When the robot vacuum backs into its station, two horns guide it and a nozzle refills its tank. Design the piece in the rear wall that receives them.

All sizes are from the robot's upright centre axis and the floor. The wall is an arc, 174.4 mm outside and 172.1 mm inside. Its opening is 66 x 15 mm with 3 mm corners, centred, from 45 to 60 mm up.

At 52.5 mm up, the horns (16 x 8.6 mm) come in 20.5 mm to each side and reach to 164 mm from the axis. Between them a 9.5 mm nozzle reaches to 165 mm. It has to meet a refill valve with a 5.94 mm body, whose mouth stands at 164.1 mm and whose 9 mm flange bears forward of a face at 161 mm.

The robot can push with 30 N. Splashes are normal. 300,000 a year.

The piece has to fill a curved opening, guide two horns and hold a valve, so one ABS moulding does all three.

Its face follows the wall's arc with 0.1 mm of play round the edge. Behind the wall a flange 1.3 mm thick reaches 1.8 mm past the opening and is bonded there. A push from the horns pulls on this bond: 30 N over about 300 mm² is 0.1 MPa.

The two sockets are 17.1 x 9.7 mm just inside the mouth and narrow by 1° a side to about 16.7 x 9.3 mm. The horns keep 0.3 mm a side even at the bottom, and the mould's cores draw straight out. The floors lie 162.6 mm from the axis, 1.4 mm beyond the horns' tips.

Without a lead-in, a horn would have to arrive within 0.55 mm and the nozzle within 0.6 mm, which is closer than a robot steers. So all three mouths have a 45° flare about 1.5 mm wide, and catch what comes 2 mm off. The sockets' flares are turned to the wall's arc, which keeps them even from end to end. Above and below the port's flare 0.5 mm of the face is left.

The middle port is 10.7 mm wide just inside the mouth. A 6 mm hole in its 1.6 mm floor takes the valve's body, and the flange is glued to the back all round. The glue keeps splashes out and holds the valve, which the nozzle pushes inward, off its seat: even the full 30 N over the flange's 35 mm² is 0.85 MPa.

The hard nozzle stops 0.9 mm short of the valve's mouth, and by itself would let the water run out of the port. The station's designer is therefore asked for a soft lip round the nozzle's bore, 1.5 mm long, which closes the gap with 0.6 mm of squeeze. The port's floor lies 0.9 mm beyond the lip's reach, so there is room for it; without the lip the tank can't be refilled. Socket walls are about 1.4 mm, close to the flange's thickness. The face is 3.6 mm thick, though, and if solid would sink between the port and the sockets. So it has a pocket in its back at each of these two places, 1.6 mm deep, 11 mm high and 3.4 mm wide, which leaves 2 mm to the front and 1.2 mm to the nearest flare.

The model, in FreeCAD:

```python
"""Dock block."""

import math

import FreeCAD as App
import Part
from FreeCAD import Vector

REAR_R = 174.3
DRAFT = 0.6
REAR_WALL_Z = 28
REAR_TAB_Z = 42
DOCK = (-33, 33, 45, 60)  # docking sockets and water port
BOND_T = 1.3  # thickness of the bonding flange
DOCK_Z = (DOCK[2] + DOCK[3]) / 2


def oblong(w, h, r, x, depth):
    """A rounded rectangle, upright at y = -depth and centred on the dock's height."""
    arcs = []
    for i, (sx, sz) in enumerate([(1, 1), (-1, 1), (-1, -1), (1, -1)]):
        centre = Vector(x + sx * (w / 2 - r), -depth, DOCK_Z + sz * (h / 2 - r))
        angles = [math.radians(90 * i + a) for a in (0, 45, 90)]
        arcs.append([centre + Vector(r * math.cos(a), 0, r * math.sin(a)) for a in angles])
    edges = []
    for i, arc in enumerate(arcs):
        edges.append(Part.Arc(*arc).toShape())
        edges.append(Part.LineSegment(arc[2], arcs[(i + 1) % 4][0]).toShape())
    return Part.Wire(edges)


def prism(w, h, r, x, z0, z1, draft):
    """A rounded rectangle drawn from depth z0 to z1, narrowing on its way by the draft."""
    inset = abs(z1 - z0) * math.tan(math.radians(draft))
    start = oblong(w, h, r, x, z0)
    end = oblong(w - 2 * inset, h - 2 * inset, r - inset, x, z1)
    return Part.makeLoft([start, end], True, True)


def disc(d, z0, z1, draft):
    """A disc drawn from depth z0 to z1, narrowing on its way by the draft."""
    length = abs(z1 - z0)
    inset = length * math.tan(math.radians(draft))
    return Part.makeCone(d / 2, d / 2 - inset, length, Vector(0, -z0, DOCK_Z), Vector(0, z0 - z1, 0))


def plate(grow):
    """The dock's outline, drawn through the rear wall."""
    w, h = DOCK[1] - DOCK[0] + 2 * grow, DOCK[3] - DOCK[2] + 2 * grow
    return Part.Face(oblong(w, h, 3, (DOCK[0] + DOCK[1]) / 2, 130)).extrude(Vector(0, -50, 0))


def drum(r, z, slope):
    """All within a wall of radius r at height z that leans in by slope."""
    lean = math.tan(math.radians(slope))
    return Part.makeCone(r + lean * (z - 20), r + lean * (z - 100), 80, Vector(0, 0, 20))


REAR_WALL_R, REAR_INNER_R = REAR_R + 0.3, REAR_R - 2.3


def rear_drum(inset):
    return drum(REAR_WALL_R - inset, REAR_WALL_Z + 1.5, DRAFT)


def rear_room(inset):
    return drum(REAR_INNER_R - inset, REAR_TAB_Z, -DRAFT)


def dock_sockets(grow, z0, z1):
    return [prism(17 + 2 * grow, 9.6 + 2 * grow, 1.5 + grow, side * 20.5, z0, z1, 1) for side in (1, -1)]


def dock_flares():
    """Lead-ins at 45 degrees to the wall; the sockets' are turned to its arc."""
    turn = math.degrees(math.asin(20.5 / REAR_R))
    mouth = prism(22.2, 14.3, 4, 0, 175, 172, 45)
    sockets = [mouth.rotated(Vector(0, 0, 0), Vector(0, 0, 1), side * turn) for side in (1, -1)]
    return [disc(15, 175, 172, 45), *sockets]


def make_dock_block():
    block = plate(-0.1).common(rear_drum(0))
    block = block.fuse(plate(1.8).common(rear_room(0))).removeSplitter()
    block = block.cut(rear_room(BOND_T))

    bosses = [*dock_sockets(1.5, 174, 161), disc(13.6, 174, 161, 1)]
    block = block.multiFuse([s.common(rear_room(0.5)) for s in bosses]).removeSplitter()

    pockets = [*dock_sockets(0.1, 176, 162.6), disc(10.8, 176, 162.6, 1)]
    pockets.append(Part.makeCylinder(3, 5, Vector(0, -165, DOCK_Z), Vector(0, 1, 0)))
    pockets += dock_flares()
    pockets += [prism(3.4, 11, 1, side * 8.65, 170, 172.15, 1) for side in (1, -1)]  # in the back, against sink marks
    for pocket in pockets:
        block = block.cut(pocket)
    return block.removeSplitter()


result = make_dock_block()
Part.show(result)
```
